Design the post that joins a robot's uppermost neck joint to the plug on top of the neck. The joint tilts sideways by ±20°, is set by hand and holds by friction.

Take the joint's axis as datum, along y, with z up. The link below offers a round lug of 20 mm radius, its face at y −1. A friction washer 2 mm thick lies between the two parts. They are clamped with 8 kN by a bolt with a 10 mm ground shank. Your part carries a 5 mm stop dowel, 12 mm above the axis, which runs in a slot of the lug. The joint slips at 29 N m. So does the nodding joint 50 mm below it, and the neck leans 10° forward.

The plug's underside lies at z 205 and takes two M6 screws at x ±22. Two oil hoses end in front of the post, so stay behind y −15; the neck ring round it has a 108 mm bore. The whole robot, 60 kg, may hang from the plug. We build one a year.

This is a flat part with a lug at one end and a screwed foot at the other, so it is milled from 20 mm thick 6061-T6.

At the joint, 11 mm of the thickness is cut away. That leaves a lug 9 mm thick with its face at y 1, against the washer. The step ends 21.5 mm above the axis, 1.5 mm clear of the mating lug as it swings.

When the robot hangs, 590 N acts on a lug that lies about 5 mm off the post's middle. Through the bolt hole, where 30 × 9 mm remains, pull and bending together give about 10 MPa. As the neck leans and may be tilted, the pull also passes beside the joints, and bends the lug with up to the 29 N m at which they slip: 72 MPa across its 9 mm thickness and 12 MPa across its width. Together that is about 94 MPa at worst, and 6061-T6 yields at about 240 MPa. The size therefore follows from the washer's seat and not from strength.

The post is 40 mm wide for most of its height, and spreads to 58 mm at the top to take the M6 threads, 14 mm deep, at x ±22. At 20 mm thick it stays clear of the hose ends.

The part in CadQuery (millimetres):

```python
"""Plug post."""

import cadquery as cq

CROSS = 50
NECK_POST = 150
PITCH = 1  # M6
LEAD_IN = 0.5
DOWEL_PRESS = 0.02

SMALL_CLAMP = dict(r=20, bolt=10, stop=12, dowel=5)
FRICTION_T = 2
LINK_T = 20
SWING_GAP = 1.5
LAP = FRICTION_T / 2
RING_TOP = 405
TOP_POST_SCREWS = 22
PLUG_AT = NECK_POST + CROSS

c, top = SMALL_CLAMP, RING_TOP - PLUG_AT
r = c["r"]

# The post, with a round foot and a wider head
p = (
    cq.Workplane("XZ")
    .moveTo(r, 0)
    .lineTo(r, top - 50)
    .lineTo(29, top - 25)
    .lineTo(29, top)
    .lineTo(-29, top)
    .lineTo(-29, top - 25)
    .lineTo(-r, top - 50)
    .lineTo(-r, 0)
    .threePointArc((0, -r), (r, 0))
    .close()
    .extrude(LINK_T / 2, both=True)
)
p = p.edges(cq.selectors.BoxSelector((-40, -1, top - 51), (40, 1, top - 49))).fillet(30)
p = p.edges(cq.selectors.BoxSelector((-40, -1, top - 26), (40, 1, top - 24))).fillet(10)

# The lap at the foot
lap = cq.Workplane("XZ", origin=(0, LAP, 0))
p = p.cut(
    lap.center(0, (r + SWING_GAP - 40) / 2)
    .rect(80, r + SWING_GAP + 40)
    .extrude(LINK_T + LAP)
)

# The clamp bolt's bore, and the stop dowel's: H7 holes with a lead-in
for v, d in ((0, c["bolt"]), (c["stop"], c["dowel"] - DOWEL_PRESS)):
    p = p.copyWorkplane(lap).pushPoints([(0, v)]).cskHole(d, d + 2 * LEAD_IN, 90)

# Tapped holes in the top: the thread, then the core hole below it
for d, depth in ((6, 14), (6 - PITCH, 14 + 2.5 * PITCH)):
    p = (
        p.copyWorkplane(cq.Workplane("XY", origin=(0, 0, top)))
        .pushPoints([(-TOP_POST_SCREWS, 0), (TOP_POST_SCREWS, 0)])
        .hole(d, depth)
    )

result = p
```
